A robot arm stands on a steel pedestal that is welded to its carriage. Your part is the pedestal's top, on which the robot's base plate is bolted.

Datum is the robot's vertical axis. Below: a rolled shell, 530 mm outside and 15 mm thick, with four upright ribs that reach out to a radius of 335 mm. Above: a flat base plate, 920 mm across and 30 mm thick. It has six M20 bolts at 400 mm radius, at ±40°, ±75° and ±145°, and two 20 mm dowels at 385 mm radius, at 110° and 290°. Its cable slot reaches 220 mm from the axis and must stay open from below.

An emergency stop tilts the arm with 9,600 Nm. A robot that is exchanged must return to its place without being taught again. Volume: 150 a year.

The robot needs a flat, rigid ring with threads, and the pedestal needs something that welds. I choose S355, laser-cut to 850 mm outside and 470 mm inside. The bore clears the cable slot by 15 mm and still leaves the ring 15 mm inside the shell's inner wall.

Six bolts on an 800 mm circle see about 4 x 9,600 / (6 x 0.8) = 8 kN each. That bends the ring where it leaves the shell, 135 mm further in. If 200 mm of a 20 mm ring shares it, the stress is about 80 MPa, and the ribs shorten the overhang. So 20 mm is enough, and it gives M20 one diameter of thread.

Welding will warp the ring, so it is cut from 25 mm plate, and its top is faced to leave 20 mm, and all holes are made, on the finished carriage. The two dowel holes are reamed 770 mm apart, near the rim, so their small play turns the robot very little. But both dowels are fully round and only 0.015 mm thinner than a reamed hole, so with two round holes in the base plate an exchanged robot whose holes are spaced more than about 0.015 mm differently would not go on. I therefore ask the base plate's designer to make its hole at 110° a slot, 20 H7 wide and 22 mm long, that points at the robot's axis. It allows 1 mm either way and still stops the robot from turning. A dowel ground to a diamond, with lands 3 mm wide, would allow only about 0.05 mm, and a robot 6 °C warmer than its carriage uses that up. Both holes in this ring stay round.

The model, in build123d:

```python
"""Riser flange, about the robot's vertical axis. Zero height is the top of the base plate, so the ring lies at z = -50 to -30."""

import math
from typing import NamedTuple
from build123d import *

class Holes(NamedTuple):
    """Like holes in one face. Spots are (y, z) on an X face, (x, z) on a Y face and (x, y) on a Z face."""
    out: str
    level: float
    spots: list
    d: float
    depth: float
    kind: str = "through"  # or blind, tap, tap through, ream, ream through
    sink: tuple = (0, 0)  # counterbore: diameter, depth


def polar(r, angle, at=(0, 0)):
    return at[0] + r * math.cos(math.radians(angle)), at[1] + r * math.sin(math.radians(angle))


def circle(d, count, start=0.0, at=(0, 0)):
    return [polar(d / 2, start + 360 * k / count, at) for k in range(count)]


PITCH = {3: 0.5, 4: 0.7, 5: 0.8, 6: 1, 8: 1.25, 10: 1.5, 12: 1.75, 16: 2, 20: 2.5, 24: 3}  # ISO 261
CLEAR = {3: 3.4, 4: 4.5, 5: 5.5, 6: 6.6, 8: 9, 10: 11, 12: 13.5, 16: 17.5, 20: 22}  # ISO 273, medium
RISER_FLANGE, RISER_FLANGE_T = (850, 470), 20
BASE_T = 30
BASE_BOLT_R, BASE_FEET = 400, {"Front base foot": (40, 75), "Rear base foot": (145,)}  # bolt angles, each used on both sides of x; a foot is a plate under the bolt heads
BASE_HOLES = Holes("+Z", 0, [polar(BASE_BOLT_R, s * a) for s in (1, -1) for angles in BASE_FEET.values() for a in angles], CLEAR[20], BASE_T)
BASE_TAPS = Holes("+Z", -BASE_T, BASE_HOLES.spots, 20, RISER_FLANGE_T, "tap through")
BASE_PINS = Holes("+Z", 0, circle(770, 2, 110), 20, BASE_T, "ream through")
RISER_PINS = BASE_PINS._replace(level=-BASE_T, depth=RISER_FLANGE_T)  # both round; over the dowel at 110 degrees the base plate is to have a slot, 20 x 22
AXES = {"X": Vector(1, 0, 0), "Y": Vector(0, 1, 0), "Z": Vector(0, 0, 1)}
CUT = Mode.SUBTRACT


def way(out):
    return AXES[out[1]] * (1 if out[0] == "+" else -1)


def point(axis, level, spot=(0, 0)):
    return Vector({"X": (level, *spot), "Y": (spot[0], level, spot[1]), "Z": (*spot, level)}[axis[-1]])


def across(axis, level):
    return {"X": Plane.YZ.offset(level), "Y": Plane.XZ.offset(-level), "Z": Plane.XY.offset(level)}[axis]


def outline(corners):
    """A sketch through corners (u, v) or (u, v, radius)."""
    if sum(a[0] * b[1] - a[1] * b[0] for a, b in zip(corners, [*corners[1:], corners[0]])) < 0:
        corners = corners[::-1]
    with BuildSketch(mode=Mode.PRIVATE) as s:
        Polygon(*[c[:2] for c in corners], align=None)
        for c in corners:
            if len(c) > 2:
                fillet(s.vertices().sort_by_distance((*c[:2], 0))[0], c[2])
    return s.sketch


def disc(d, *spots):
    with BuildSketch(mode=Mode.PRIVATE) as s, Locations(*(spots or [(0, 0)])):
        Circle(d / 2)
    return s.sketch


def pad(axis, sketch, a, b, mode=Mode.ADD):
    """Extrudes a sketch along an axis from level a to level b."""
    return extrude(across(axis, min(a, b)) * sketch, amount=abs(b - a), dir=AXES[axis], mode=mode)


def turned(axis, profile, at=(0, 0), mode=Mode.ADD, ring=False):
    """Revolves (diameter, level[, radius]) corners about an axis; unless it is a ring, both ends close on the axis."""
    corners = [(c[0] / 2, *c[1:]) for c in profile] + ([] if ring else [(0, profile[-1][1]), (0, profile[0][1])])
    radial = AXES["Z" if axis != "Z" else "X"]
    plane = Plane(point(axis, 0, at), x_dir=radial, z_dir=radial.cross(AXES[axis]))
    return revolve(plane * outline(corners), Axis(plane.origin, AXES[axis]), mode=mode)


def stepped(steps):
    """The profile of (diameter, from, to) steps."""
    return [(d, level) for d, a, b in steps for level in (a, b)]


def drill(*patterns):
    """Threads are plain at their major diameter; a blind one is drilled three pitches deeper."""
    tools = []
    for h in patterns:
        steps = [(h.sink[0], 0, -h.sink[1])] * bool(h.sink[1]) + [(h.d, -h.sink[1], -h.depth)]
        if h.kind == "tap":
            steps.append((h.d - PITCH[h.d], -h.depth, -h.depth - 3 * PITCH[h.d]))
        if h.kind == "ream":
            steps.append((h.d - 0.2, -h.depth, -h.depth - 1))
        tool = turned("Z", stepped(steps), mode=Mode.PRIVATE)
        tools += [Plane(point(h.out, h.level, spot), z_dir=way(h.out)).location * tool for spot in h.spots]
    add(tools, mode=CUT)


with BuildPart() as p:
    pad("Z", disc(RISER_FLANGE[0]) - disc(RISER_FLANGE[1]), -BASE_T - RISER_FLANGE_T, -BASE_T)
    drill(BASE_TAPS, RISER_PINS)

result = p.part
```
